The balls of a nut return through a tube in two halves, which meet end to end under the carriage. Design what holds both halves up in their seat. Heights are from the module's underside, positions from the joint.
- Tube: 3.7 mm outside, lowest line 9.75 mm high, running 21° off the rail's direction. It is straight for about 9.5 mm either side of the joint.
- Carriage: a flat floor beside the tube, 9.9 mm high, with M2.5 threads 7.3 mm to either side, across the rail. Its underside is 8 mm high. The floor is the bottom of a pocket centred on the joint, 14.6 mm along the rail and 20.6 mm across, with corners of 2.5 mm radius.
- Rail floor: 6.5 mm high; it passes below and nothing may touch it, screw heads of 1.4 mm included.
- Load: only the push of the rolling balls, but the joint must stay in line.
- Greasy, dry surroundings; 600 a year.

Height decides this piece. Between the tube at 9.75 mm and the rail floor at 6.5 there is 3.25 mm for clamp, screw heads and air. A flat plate of 1 mm puts the heads' lowest point at 7.35 mm and leaves 0.85 mm of air.

The tube stands 0.15 mm below the carriage's flat floor. The plate therefore meets the tube first, and its two screws press both halves into the seat before it can close on the carriage. About 100 N a screw bends the plate, and a tightened M2.5 pulls several times that, so its ends do bend up to the floor; its middle still presses on the tube.

It is 14 mm along the rail and 20 mm across, 0.3 mm clear of the pocket all round. That covers 7 mm on each side of the joint and leaves 1.25 mm of metal outside the 2.9 mm holes. Corners are rounded to 2.5 mm.

Laser-cut 304 needs neither a bend nor a coating; tumbling removes the burrs.

The model, in OpenSCAD:

```openscad
// Tube clamp. x runs along the rail and y across it, from the joint; z = 0 is the plate's underside, 8.75 mm above the module's.

$fn = 96;

SIDES = [-1, 1];
CLEAR_M2_5 = 2.9;  // ISO 273 medium
CLAMP_SIZE = [14, 20];
CLAMP_T = 1;
CLAMP_R = 2.5;
CLAMP_Y = 7.3;

module clamp_outline() {
    difference() {
        offset(r = CLAMP_R)
            square([CLAMP_SIZE.x - 2 * CLAMP_R, CLAMP_SIZE.y - 2 * CLAMP_R], center = true);
        for (s = SIDES)
            translate([0, s * CLAMP_Y])
                circle(d = CLEAR_M2_5);
    }
}

linear_extrude(height = CLAMP_T)
    clamp_outline();
```
